The foot of a robot's fogger pole is a square steel tube with a sharp-cornered 11.475 mm bore and 2.2 mm walls, and the screws through it would squeeze it flat; an insert is needed to back the walls, ten a year. Measured from the tube's open lower end, two M5 bolts pass at 20 and 120 mm and an M4 tie rod at 262 mm, all in the same direction, and the M5 bolts clamp with about 3 kN each. The insert goes in from below before the bolts, and some disinfectant may run down inside.

First I check that it is needed. If 15 mm of wall carries 3 kN across the 11.5 mm bore, it sees about 355 MPa, and mild steel yields at 235. So the wall does need backing.

Short spacers would have to be held in line deep inside the tube, the furthest 262 mm up. One solid bar does all three places at once, and the bolts themselves keep it there.

I saw it from 11.112 mm square 6061 bar. It slides in with 0.18 mm on each side, so the walls can give only 0.36 mm in all before they rest on it. Under an M5 head the pressure is about 90 MPa, which the alloy bears.

At 280 mm long it ends 18 mm past the tie rod. Holes of 5.5 and 4.5 mm match the screws with clearance. Aluminium keeps it to about 0.09 kg.

Disinfectant that runs down would stay in the 0.18 mm gap, and there bare aluminium corrodes against the steel. So I have the bar, its holes and the lowest 300 mm of the tube's bore coated with cavity wax just before the bar goes in, after any painting. The wax stays soft: the bar still slides in, and the bolts still draw the walls onto it.

CAD program (FreeCAD, mm):

```python
"""Pole core."""

import FreeCAD as App
import Part
from FreeCAD import Vector

CLEAR = {3: 3.4, 4: 4.5, 5: 5.5, 6: 6.6, 8: 9}  # ISO 273 clearance holes
POLE = 15.875
POLE_Z = (50, 1322)
POLE_BOLT_Z = (70, 170)
BRACE_Z = 312
POLE_CORE, POLE_CORE_L = 11.112, 280  # fills the pole where the bolts pass; bar and bore are coated with cavity wax
BACK = Vector(0, 1, 0)


def drill(points, d, depth):
    """Holes along BACK through each point, reaching depth to either side of it."""
    return [Part.makeCylinder(d / 2, 2 * depth, p - BACK * depth, BACK) for p in points]


def pole_holes():
    bolts = drill([Vector(0, 0, z - POLE_Z[0]) for z in POLE_BOLT_Z], CLEAR[5], POLE)
    brace = drill([Vector(0, 0, BRACE_Z - POLE_Z[0])], CLEAR[4], POLE)
    return bolts + brace


def make_pole_core():
    core = Part.makeBox(POLE_CORE, POLE_CORE, POLE_CORE_L, Vector(-POLE_CORE / 2, -POLE_CORE / 2, 0))
    return core.cut(pole_holes())


result = make_pole_core()
Part.show(result)
```
